A packing robot hangs from a bracket on the side of a welded beam, and the beam needs a true seat for it. Design that seat; one per machine, 12 a year.

The beam is a 300 x 300 x 10 mm steel tube with 20 mm outside corner radii. The bracket's back is a plate 18 mm thick, 760 mm wide and 300 high. From the seat's middle, it has six M16 x 40 screws at -280, 0 and +280 mm across and 90 mm above and below, and two 10 mm dowels at 140 mm to each side on the middle line. The dowels stay in the seat when the bracket comes off.

The robot tips the joint with up to 2 kNm. The seat must be flat and square after all welding on the frame is finished. Dry, indoors, painted around the joint.

The beam's wall is 10 mm thick and moves when it's welded, so it can't be the seat itself. A separate S235 plate is laser-cut, welded on, and only then faced, tapped and reamed. It finishes at 23 mm after 2 mm has been milled off.

It is 760 mm wide, like the bracket. The height is 240 mm: the beam's flat side is 300 - 2 x 20 = 260 mm, which leaves 10 mm above and below for the weld. The corners have a radius of 10 mm.

An M16 x 40 screw through 18 mm of bracket reaches 22 mm into the thread, so 23 mm is just enough, but only if the thread is full right to the back. The beam's wall lies behind the seat and would stop the tap, whose first 4 to 6 mm cut no full thread; the screws would then jam before they clamp the bracket. So the 14 mm core holes must be drilled on through the beam's 10 mm wall, and the tap run on into it until the seat's thread is full. Tipping loads the upper three screws with 2,000 / 0.18 / 3 = 3.7 kN each, little for M16. The dowel holes are reamed to 9.97 mm, a press fit, so the dowels stay put.

CAD program (OpenSCAD, mm):

```openscad
// Robot pad.

$fn = 96;

BRACKET_HALF = 380;
PAD_T = 23;
PAD_DOWELS = [[-140, 0], [140, 0]];
BRACKET_SCREWS = [for (y = [-280, 0, 280], z = [-90, 90]) [y, z]];
DOWEL_SEAT = 9.97;

w = 2 * BRACKET_HALF;
h = 240;
t = PAD_T;
r = 10;

// Round holes of diameter d at the given centres.
module holes(d, centres) {
    for (c = centres)
        translate(c) circle(d = d);
}

linear_extrude(height = t)
    difference() {
        offset(r = r) square([w - 2 * r, h - 2 * r], center = true);
        holes(16, BRACKET_SCREWS);
        holes(DOWEL_SEAT, PAD_DOWELS);
    }
```
